- Job: encloses six module ports from above, both sides and behind. 50,000 a year.
- Datum: x from the cage's front face (rearward negative), y from its middle, z from the board. Ports at y ±9.5, ±28.5, ±47.5; ceiling z 9.5.
- Board holes 1.05 mm: y ±57 at x -12.6, -21.6, -30.6, -39.6, -50.2; x -53.2 at each port +7.8.
- Modules: sides 0.05 to 0.45 from the outer walls. Latch faces x -12.8, at z 6.3 (y -57) and 3.4 (y +57), 62.5 N each. Stop face x -42.7, 10 wide, 1.4 deep, 60 N.
- Sink bosses: 14 wide, x -10 to -41, sliding vertically.
- Dividers, 0.25 thick: y 0, ±19, ±38; roof keys 2 long at x -20, -33, -47.
- Floor tabs outside the walls: x -17.1, -26.1; catch z 3.7.
- Sink clips, 0.2 thick: toe 4.4 wide, tip x -3.7; rear catch z 7.06.
- Light-pipe pegs: port ±6.9, z 7.5, barbs 1.6.
- Front flange, round the cover's front end: front face x 0, back face x -2; each side wall backs it at z 5.05.

So many neighbours catch on this part that I make it one stamping, from a progressive die, in hard phosphor bronze 0.25 mm thick, nickel plated. Bends have a 0.5 mm inside radius.

The latch tongues decide the alloy. They stand 0.7 mm into the port, so they still bite 0.25 mm beside a module that lies 0.45 mm away. One at 0.05 mm pushes them back 0.65 mm, which over 7.2 mm is 0.47% strain; this strip springs back from about 0.5%. Their tips point rearward, so the 62.5 N runs mostly along the tongue: 96 MPa of direct compression on 2.6 x 0.25 mm, with bending on top.

Stop tabs are bent down from the roof. Lances catch the floor, the clips and the cover's own rear flaps, which fold forward over the side walls and close the corners. Each lance is slit free before it is bent, because the strip cracks at a sheared root.

Roof windows give the bosses 0.2 mm of play each way. Key slots are only 0.3 mm wide, to hold the dividers upright. Needle-eye pins, 1.2 mm across, grip the board.

The part in FreeCAD (millimetres):

```python
"""Cover. Roof, side walls and rear wall in one stamping."""

import math

import FreeCAD as App
import Part
from FreeCAD import Vector

PORTS = 6
PITCH = 19
PORT_H = 8.9
ROOF = 9.75
T, BEND_R = 0.25, 0.5  # cage strip and inside radius
CEILING = ROOF - T
FLOOR = CEILING - PORT_H
MID_Z = FLOOR + PORT_H / 2
SIDE_Y = PORTS * PITCH / 2  # middle of a side wall
PORT_YS = [(i + 0.5) * PITCH - SIDE_Y for i in range(PORTS)]
DIVIDER_YS = [y + PITCH / 2 for y in PORT_YS[:-1]]
FRONT, LATCH_TIP = -0.2, -12.8
STOP_X, STOP_W, STOP_DROP = LATCH_TIP - 29.9, 10, 1.4  # QSFP+ module stop
REAR_IN = STOP_X - 10.4
REAR_OUT = REAR_IN - T
WALL_END = REAR_IN + BEND_R
BAY_X = -41
BAY_Z = 1.2
SLIT, RELIEF, PLAY, HAIR = 0.3, 0.15, 0.2, 0.05
LATCH_END, LATCH_W, LATCH_Z, LATCH_REACH = -13.4, 2.6, 6.3, 0.7
LATCH_ROOT = LATCH_TIP + 7.2
LOW_LATCH_Z = LATCH_Z - LATCH_W - SLIT
TAIL, PIN_W, NECK_W, TIP_W, SHOULDER_W = 2.2, 1.2, 0.8, 0.4, 2.4
EYE_W, EYE_L, EYE_Z = 0.6, 1.7, -1
SIDE_PINS = [-12.6, -21.6, -30.6, -39.6, -50.2]
DIVIDER_PINS = [x + 4.5 for x in SIDE_PINS]
REAR_PIN_Y = 7.8
LANCE_L, LANCE_RISE, TAB_R = 1.4, 14, 0.4
TAB_XS = DIVIDER_PINS[1:3]
TAB_CATCH = 3.7
TAB_LANCE_W = 1.8
NOTCH_W = 5.4
STUB_W = 1.3
FLAP_X, FLAP_TOP, FLAP_TIP, FLAP_STEP, FLAP_CATCH, FLAP_LANCE_W = -51.9, 8.9, -48.9, 4.6, -49.7, 1.4
FLAP_Z = (BAY_Z + FLAP_STEP) / 2
KEY_L, KEY_XS, SLOT_W = 2, [-20, -33, -47], T + HAIR
ROOF_FOLD_X = -5.5
FOLD_SLOT = (-SLOT_W / 2, BEND_R)
HEEL_L = 1.3
FLANGE_T = 2
BACKING_W, BACKING_RISE = 2.8, 20
BOSS_FRONT = -10
BOSS_REAR = -41
BOSS_W = 14
TOE_W = 4.4
HOOK_ROOT, HOOK_RAMP, HOOK_L, HOOK_H = -3, 0.6, 2.2, 0.5
HASP_ROOT = 8.1
HASP_LANCE_W = 3.2
HASP_RISE = 24
PEG_Y, PEG_Z, PEG_HOLE = 6.9, 7.5, 1.9

XY = App.Rotation()
XZ = App.Rotation(Vector(1, 0, 0), 90)  # section x along x, y along z, normal along -y
YZ = App.Rotation(Vector(1, 1, 1), 120)  # section x along y, y along z, normal along x


def about(middle, width):
    return middle - width / 2, middle + width / 2


def box_between(xs, ys, zs):
    return Part.makeBox(abs(xs[1] - xs[0]), abs(ys[1] - ys[0]), abs(zs[1] - zs[0]),
                        Vector(min(xs), min(ys), min(zs)))


def plane(origin, x_dir, normal):
    """Placement with its x axis along x_dir and its z axis along the normal."""
    x_dir, normal = Vector(*x_dir), Vector(*normal)
    return App.Placement(Vector(*origin), App.Rotation(x_dir, normal.cross(x_dir), normal, "ZXY"))


def copies(part, places):
    """Copies of a part at these placements."""
    return [part.transformed(place.toMatrix()) for place in places]


def rounded_outline(place, corners):
    """Face with an outline through the corners, each a point and its radius; the first and last are sharp."""
    points = [Vector(*point) for point, _ in corners]
    edges, last = [], points[0]
    for i in range(1, len(corners)):
        point, r = points[i], corners[i][1]
        if r:
            back = (points[i - 1] - point).normalize()
            ahead = (points[i + 1] - point).normalize()
            half_angle = back.getAngle(ahead) / 2
            setback = r / math.tan(half_angle)
            start, end = point + back * setback, point + ahead * setback
            middle = point + (back + ahead).normalize() * (r / math.sin(half_angle) - r)
            edges.append(Part.makeLine(last, start))
            edges.append(Part.Arc(start, middle, end).toShape())
            last = end
        else:
            edges.append(Part.makeLine(last, point))
            last = point
    edges.append(Part.makeLine(last, points[0]))
    face = Part.Face(Part.Wire(edges))
    face.Placement = place
    return face


def bent_strip(place, points):
    """Section of a strip whose middle follows the points, with one inside radius."""
    points = [Vector(*p) for p in points]
    inside = [0, *[BEND_R] * (len(points) - 2), 0]
    normals = [Vector(0, 0, 1).cross(b - a).normalize() for a, b in zip(points, points[1:])]
    left, right = [], []
    for point, r, before, after in zip(points, inside, normals[:1] + normals, normals + normals[-1:]):
        mitre, turn = (before + after) * (T / 2 / (1 + before.dot(after))), before.cross(after).z
        left.append((point + mitre, r + T if r and turn < 0 else r))
        right.append((point - mitre, r + T if r and turn > 0 else r))
    return rounded_outline(place, right + left[::-1])


def press_fit_pin():
    """Needle-eye pin with its shoulder, which seats on the board at the origin; it lies in the XY plane."""
    half = [((TIP_W / 2, -TAIL), 0), ((PIN_W / 2, -TAIL * 0.7), PIN_W), ((PIN_W / 2, -TAIL * 0.3), PIN_W),
            ((NECK_W / 2, 0), 0), ((SHOULDER_W / 2, 0), 0), ((SHOULDER_W / 2, BAY_Z), 0)]
    other_half = [((-u, v), r) for (u, v), r in reversed(half)]
    pin = rounded_outline(App.Placement(), half + other_half).extrude(Vector(0, 0, T))
    r = EYE_W / 2
    low, high = about(EYE_Z, EYE_L - EYE_W)
    eye = Part.Wire([
        Part.makeLine(Vector(r, low), Vector(r, high)),
        Part.Arc(Vector(r, high), Vector(0, high + r), Vector(-r, high)).toShape(),
        Part.makeLine(Vector(-r, high), Vector(-r, low)),
        Part.Arc(Vector(-r, low), Vector(0, low - r), Vector(r, low)).toShape(),
    ])
    return pin.cut(Part.Face(eye).extrude(Vector(0, 0, T)))


def latch_window():
    """Opening round the tongue of a wall at y = 0; the slits beside it end round."""
    root, inner, outer = LATCH_ROOT + HAIR, LATCH_W / 2, LATCH_W / 2 + SLIT
    middle = (inner + outer) / 2

    def at(x, z):
        return Vector(x, -T / 2, z)

    outline = Part.Wire([
        Part.makeLine(at(LATCH_END, -outer), at(root, -outer)),
        Part.Arc(at(root, -outer), at(root + SLIT / 2, -middle), at(root, -inner)).toShape(),
        Part.makeLine(at(root, -inner), at(root, inner)),
        Part.Arc(at(root, inner), at(root + SLIT / 2, middle), at(root, outer)).toShape(),
        Part.makeLine(at(root, outer), at(LATCH_END, outer)),
        Part.makeLine(at(LATCH_END, outer), at(LATCH_END, -outer)),
    ])
    return Part.Face(outline).extrude(Vector(0, T, 0))


def latch_tongue():
    """Tongue of a wall at y = 0, bent toward +y; its tip points rearward, so that a pull loads it end-on."""
    return bent_strip(
        App.Placement(Vector(0, 0, -LATCH_W / 2), XY),
        [(LATCH_ROOT + SLIT, 0), (LATCH_ROOT, 0), (LATCH_TIP, LATCH_REACH)],
    ).extrude(Vector(0, 0, LATCH_W))


def lance(width, path):
    """Tab of a sheet at z = 0, rooted on the x axis; its middle follows the path toward +y."""
    return bent_strip(
        App.Placement(Vector(-width / 2, 0, 0), YZ), [(-SLIT, 0), (0, 0), *path]
    ).extrude(Vector(width, 0, 0))


def cover_lances():
    """Width, path and root planes of the lances for floor tabs, flaps, the flange, and the clips' hasps and toes."""
    catch, backing, hasp = [[(LANCE_L * math.cos(math.radians(rise)), LANCE_L * math.sin(math.radians(rise)))]
                            for rise in (LANCE_RISE, BACKING_RISE, HASP_RISE)]
    tabs = [plane((x, s * SIDE_Y, TAB_CATCH - LANCE_L), (-s, 0, 0), (0, s, 0)) for x in TAB_XS for s in (-1, 1)]
    flaps, backings = [[plane((x - LANCE_L, s * SIDE_Y, z), (0, 0, s), (0, s, 0)) for s in (-1, 1)]
                       for x, z in ((FLAP_CATCH, FLAP_Z), (-FLANGE_T, MID_Z))]
    hasps = [plane((REAR_IN - T / 2, y, HASP_ROOT), (0, 1, 0), (-1, 0, 0)) for y in PORT_YS]
    hooks = [plane((HOOK_ROOT, y, ROOF - T / 2), (0, 1, 0), (0, 0, 1)) for y in PORT_YS]
    return [(TAB_LANCE_W, catch, tabs), (FLAP_LANCE_W, catch, flaps), (BACKING_W, backing, backings),
            (HASP_LANCE_W, hasp, hasps), (TOE_W, [(HOOK_RAMP, HOOK_H), (HOOK_L, HOOK_H)], hooks)]


def side_wall(latch_z):
    """The cover's near wall, with its pins, its latch and the notches for the floor's tabs."""
    ys = about(-SIDE_Y, T)
    wall = box_between((WALL_END, FRONT), ys, (BAY_Z, FLAP_TOP))
    wall = wall.fuse(box_between((BAY_X, FRONT), ys, (FLOOR - T, FLAP_TOP)))
    for x in TAB_XS:
        wall = wall.cut(box_between(about(x, NOTCH_W), ys, (0, FLOOR + BEND_R)))
        wall = wall.fuse(box_between(about(x, STUB_W), ys, (0, BAY_Z)))
    wall = wall.fuse(copies(press_fit_pin(), [App.Placement(Vector(x, T / 2 - SIDE_Y, 0), XZ) for x in SIDE_PINS]))
    wall = wall.cut(latch_window().translated(Vector(0, -SIDE_Y, latch_z)))
    return wall.fuse(latch_tongue().translated(Vector(0, -SIDE_Y, latch_z)))


def rear_flap():
    """End of the rear wall, folded forward over the near wall, with a window for its lance."""
    lap = SIDE_Y + T + HAIR / 2
    ys = about(-lap, 2 * T)
    flap = bent_strip(
        App.Placement(Vector(0, 0, BAY_Z), XY),
        [(REAR_IN - T / 2, BEND_R - SIDE_Y), (REAR_IN - T / 2, -lap), (FLAP_TIP, -lap)],
    ).extrude(Vector(0, 0, FLAP_TOP - BAY_Z))
    flap = flap.cut(box_between((FLAP_X, FLAP_TIP), ys, (FLAP_STEP, FLAP_TOP)))
    flap = flap.cut(box_between((FLAP_CATCH - LANCE_L - PLAY, FLAP_CATCH), ys,
                                about(FLAP_Z, FLAP_LANCE_W + 2 * PLAY)))
    tip_corners = [edge for edge in flap.Edges
                   if edge.BoundBox.XMin > FLAP_TIP - HAIR and edge.BoundBox.ZLength < HAIR]
    return flap.makeFillet(TAB_R, tip_corners)


roof, rear, stop = ROOF - T / 2, REAR_IN - T / 2, STOP_X - T / 2
stop_root = STOP_X - 2 * T - BEND_R
ports = [App.Placement(Vector(0, y, 0), XY) for y in PORT_YS]
dividers = [App.Placement(Vector(0, y, 0), XY) for y in DIVIDER_YS]

# Roof, with its bends to the side walls and the rear wall
cover = bent_strip(
    App.Placement(Vector(WALL_END, 0, 0), YZ),
    [(-SIDE_Y, FLAP_TOP), (-SIDE_Y, roof), (SIDE_Y, roof), (SIDE_Y, FLAP_TOP)],
).extrude(Vector(FRONT - WALL_END, 0, 0))
bend_y = SIDE_Y - T / 2 - BEND_R - SLIT
cover = cover.fuse(
    bent_strip(
        App.Placement(Vector(0, bend_y, 0), XZ),
        [(WALL_END + T, roof), (rear, roof), (rear, FLAP_TOP)],
    ).extrude(Vector(0, -2 * bend_y, 0))
)

# A sink's window and a stop tab for each port, and slots for the dividers
sheet = (CEILING, ROOF)
window = box_between((BOSS_REAR - PLAY, BOSS_FRONT + PLAY), about(0, BOSS_W + 2 * PLAY), sheet)
window = window.fuse(box_between((stop_root, BOSS_REAR), about(0, STOP_W + 2 * SLIT), sheet))
slots = box_between((-FLANGE_T - HEEL_L - PLAY, FRONT), about(0, SLOT_W), sheet)
slots = slots.fuse(box_between(about(ROOF_FOLD_X, KEY_L + 2 * PLAY), FOLD_SLOT, sheet))
for x in KEY_XS:
    slots = slots.fuse(box_between(about(x, KEY_L + 2 * PLAY), about(0, SLOT_W), sheet))
cover = cover.cut(copies(window, ports)).cut(copies(slots, dividers))
stop_tab = bent_strip(
    App.Placement(Vector(0, STOP_W / 2, 0), XZ),
    [(stop_root, roof), (stop, roof), (stop, CEILING - STOP_DROP)],
).extrude(Vector(0, -STOP_W, 0))
cover = cover.fuse(copies(stop_tab, ports))

# Rear wall: pins, holes for the light pipes' pegs, notches for the dividers
rear_wall = box_between((REAR_OUT, REAR_IN), about(0, 2 * (SIDE_Y - BEND_R)), (FLOOR - T, FLAP_TOP))
rear_wall = rear_wall.fuse(
    copies(press_fit_pin(), [App.Placement(Vector(REAR_OUT, y + REAR_PIN_Y, 0), YZ) for y in PORT_YS])
)
rear_wall = rear_wall.cut([
    Part.makeCylinder(PEG_HOLE / 2, T, Vector(REAR_OUT, y + s * PEG_Y, PEG_Z), Vector(1, 0, 0))
    for y in PORT_YS for s in (-1, 1)
])
notch = box_between((REAR_OUT, REAR_IN), FOLD_SLOT, (0, BAY_Z + KEY_L + PLAY))
cover = cover.fuse(rear_wall.cut(copies(notch, dividers)))

cover = cover.fuse(side_wall(LATCH_Z)).fuse(rear_flap())
cover = cover.fuse(side_wall(LOW_LATCH_Z).mirror(Vector(0, 0, 0), Vector(0, 1, 0)))
cover = cover.fuse(rear_flap().mirror(Vector(0, 0, 0), Vector(0, 1, 0)))

# The lances are slit free all round, for this strip cracks at a sheared root
for width, path, roots in cover_lances():
    opening = box_between(about(0, width + 2 * SLIT), (-SLIT, path[-1][0] + SLIT + RELIEF), about(0, T))
    cover = cover.cut(copies(opening, roots)).fuse(copies(lance(width, path), roots))

result = cover.removeSplitter()
Part.show(result)
```
